A motor controller in a drone sheds about 22 W through its underside. The heat sink fills the gap between that board and the plate below it. Heights are from the plate's top, in mm; x runs across the craft from the centre.

- The board, 82 x 94, has its underside at 8.0.
- Its transistors lie under two thermal pads, 12 wide and 90 long, centred at x = ±27. Fitted, the pads' lower faces are at 6.2.
- Four M3 screws pass at (±15.25, ±15.25). Rubber grommets, 6.5 in diameter, press down round them at a height of 5.5.
- Round each screw a press nut, 6.3 in diameter, stands 1.5 above the plate. Only these nuts may carry the sink.
- Air moves fore and aft.
- 1,500 a year.

Every height that matters stays the same from front to rear, so one extruded section of 6063-T6 can hold them all. It is sawn to 90 mm, the length of the pads, then drilled and anodised.

The base is 68 mm wide and 1.5 mm thick, with its top at 5.5 mm for the grommets. Along each side a land rises 0.7 mm to meet the thermal pad, so the pads and the grommets each get their own height.

Fifteen fins, 1.2 mm thick, run fore and aft with the air. Their pitch is 30.5 / 7 = 4.36 mm, which puts every screw midway between two fins. The two fins beside each screw line, one on either side, end at 1.5 mm and stand on the press nuts. The others reach down to 0.5 mm above the plate.

Four 3.2 mm holes are the only cuts after sawing. The temperature rise needs a test.

CAD program (CadQuery, mm):

```python
"""Heat sink. With it the board should shed its 22 W at 4 x 30 A with a rise of about 35 K, an estimate still to be tested.

z = 0 is the ground under the drone; the top of the plate below the sink is at z = 17 (BAY_Z).
"""

import cadquery as cq

PLATE_T = 3
ARM_T = 8
BOTTOM_Z = 3  # the drone stands on the heads of its lowest screws
ARM_Z = BOTTOM_Z + PLATE_T
MID_Z = ARM_Z + ARM_T
BAY_Z = MID_Z + PLATE_T
CORNERS = [(1, -1), (-1, -1), (-1, 1), (1, 1)]  # front left, front right, rear right, rear left
M3_CLEAR = 3.2
NUT_H = 1.5
STACK = 30.5  # standard 30.5 mm M3 board pattern
ESC_Z = 25
FET_H = 1
GROMMET_LIP = 2.5
SINK_W, SINK_L, SINK_T, FIN_T, FIN_PITCH, FINS, FIN_GAP, SINK_R = 68, 90, 1.5, 1.2, STACK / 7, 15, 0.5, 0.4  # under the speed controller
GAP_PAD_X = 27
GAP_PAD_W = 12
GAP_PAD_FITTED = 0.8
SINK_TOP, LAND_Z = ESC_Z - GROMMET_LIP, ESC_Z - FET_H - GAP_PAD_FITTED


def pair(point):
    return [(sx * point[0], point[1]) for sx in (1, -1)]


def four(point):
    return [(sx * point[0], sy * point[1]) for sx, sy in CORNERS]


STACK_HOLES = four((STACK / 2, STACK / 2))


def sink_section():
    """Across the craft. The two fins beside each screw are shorter, and stand on its press nut."""
    profile = cq.Workplane("XZ").center(0, SINK_TOP - SINK_T / 2).rect(SINK_W, SINK_T).extrude(SINK_L / 2, both=True)
    lands = (
        cq.Workplane("XZ")
        .pushPoints(pair(((SINK_W / 2 + GAP_PAD_X - GAP_PAD_W / 2) / 2, LAND_Z - SINK_T / 2)))
        .rect(SINK_W / 2 - GAP_PAD_X + GAP_PAD_W / 2, SINK_T)
        .extrude(SINK_L / 2, both=True)
    )
    profile = profile.union(lands)
    for k in range(FINS):
        x = (k - (FINS - 1) / 2) * FIN_PITCH
        tip = BAY_Z + (NUT_H if abs(abs(x) - STACK / 2) < FIN_PITCH else FIN_GAP)
        fin = cq.Workplane("XZ").center(x, (SINK_TOP + tip) / 2).rect(FIN_T, SINK_TOP - tip).extrude(SINK_L / 2, both=True)
        profile = profile.union(fin)
    return (
        profile.edges("|Y")
        .filter(lambda e: e.Center().z < SINK_TOP - SINK_R or abs(e.Center().x) > GAP_PAD_X)
        .fillet(SINK_R)
    )


sink = (
    sink_section()
    .copyWorkplane(cq.Workplane("XY", origin=(0, 0, LAND_Z)))
    .pushPoints(STACK_HOLES)
    .hole(M3_CLEAR)
)

result = sink
```
